A foot pedal stands in a recess under the filling bay of our chemical cabinet. The recess is open to the room; behind it and to its left is the sump. We need the sheet that closes the recess at the rear, 20 a year.

Measure from the right wall's inner face and up from the sump floor. The bay's floor is at 415 mm. Sump floor, bay floor and right wall each have a groove for the sheet, 10.4 mm wide and 3 mm deep. Two upright side sheets, 10 mm thick, meet its front at 52 to 62 and 395 to 405 mm from the right wall. The next wall on the left is at 470 mm. A cable conduit of 20 mm diameter passes through, 170 mm from the wall and 345 mm up.

If a drum splits, acid stands 255 mm deep behind the sheet, with 3 kPa at its foot. All neighbours are PP.

This sheet is a tank wall as well as a partition, so every seam between sump and recess must be welded tight. PP welds to its neighbours and stands the acid. I rout it from 10 mm sheet, 418 x 421 mm, which fills the three grooves to their full 3 mm.

Two upright grooves in the front, 10.4 mm wide and 3 mm deep, take the side sheets and hold them in place for welding. On the left the sheet runs 10 mm past the side sheet, which gives the outer corner a land for its weld.

The weakest place is the 7 mm left behind a groove. With the full 3 kPa over the 333 mm between the side sheets, 0.003 MPa x 333² / 12 / (7² / 6) = 3.4 MPa, against about 30 MPa at yield.

The conduit's hole is 20.4 mm, for a sliding fit. Its lower edge lies 80 mm above the highest spill.

CAD program (CadQuery, mm):

```python
"""Recess back, seen from the front.

x runs to the right from the cabinet's left side, y up from the room's floor, and z from the sheet's rear face to its front.
The right wall's inner face is at x = 1285, and the sump floor at y = 195.
"""

import cadquery as cq


def mid(pair):
    return (pair[0] + pair[1]) / 2


def span(pair):
    return pair[1] - pair[0]


def grown(pair, by):
    return pair[0] - by, pair[1] + by


WIDTH = 1300
WALL = 15
THIN = 10
HOUSING, HOUSING_PLAY = 3, 0.4  # floors, inner walls and brackets stand so deep in grooves before they are welded
INNER_X = (WALL, WIDTH - WALL)
FRAME = 40
FRAME_Z = (130, 170)
FRAME_GAP = 6
FRAME_X = grown(INNER_X, -FRAME_GAP)
SUMP_FLOOR = 25
SUMP_Z = FRAME_Z[1] + SUMP_FLOOR
FILL_FLOOR_Z = 625
HOUSED_X = grown(INNER_X, HOUSING)
RECESS_X = (890, FRAME_X[1] - FRAME - FRAME_GAP - THIN)
RECESS_SIDES = [(RECESS_X[0] - THIN, RECESS_X[0]), (RECESS_X[1], RECESS_X[1] + THIN)]
RECESS_Z = grown((SUMP_Z, FILL_FLOOR_Z - WALL), HOUSING)
RECESS_BACK_X = (RECESS_X[0] - 2 * THIN, HOUSED_X[1])
PEDAL_GLAND = (1115, 540)
CONDUIT = (20, 10.5)

# The grooves place and carry the edges of the side sheets. Their round ends run past those edges.
groove_width = THIN + HOUSING_PLAY
groove_length = span(RECESS_Z) + HOUSING_PLAY + groove_width

result = (
    cq.Workplane("XY")
    .moveTo(mid(RECESS_BACK_X), mid(RECESS_Z))
    .rect(span(RECESS_BACK_X), span(RECESS_Z))
    .extrude(THIN)
    .copyWorkplane(cq.Workplane("XY", origin=(0, 0, THIN)))
    .pushPoints([(mid(xs), mid(RECESS_Z)) for xs in RECESS_SIDES])
    .slot2D(groove_length, groove_width, 90)
    .cutBlind(-HOUSING)
    .pushPoints([PEDAL_GLAND])
    .hole(CONDUIT[0] + HOUSING_PLAY)
)
```
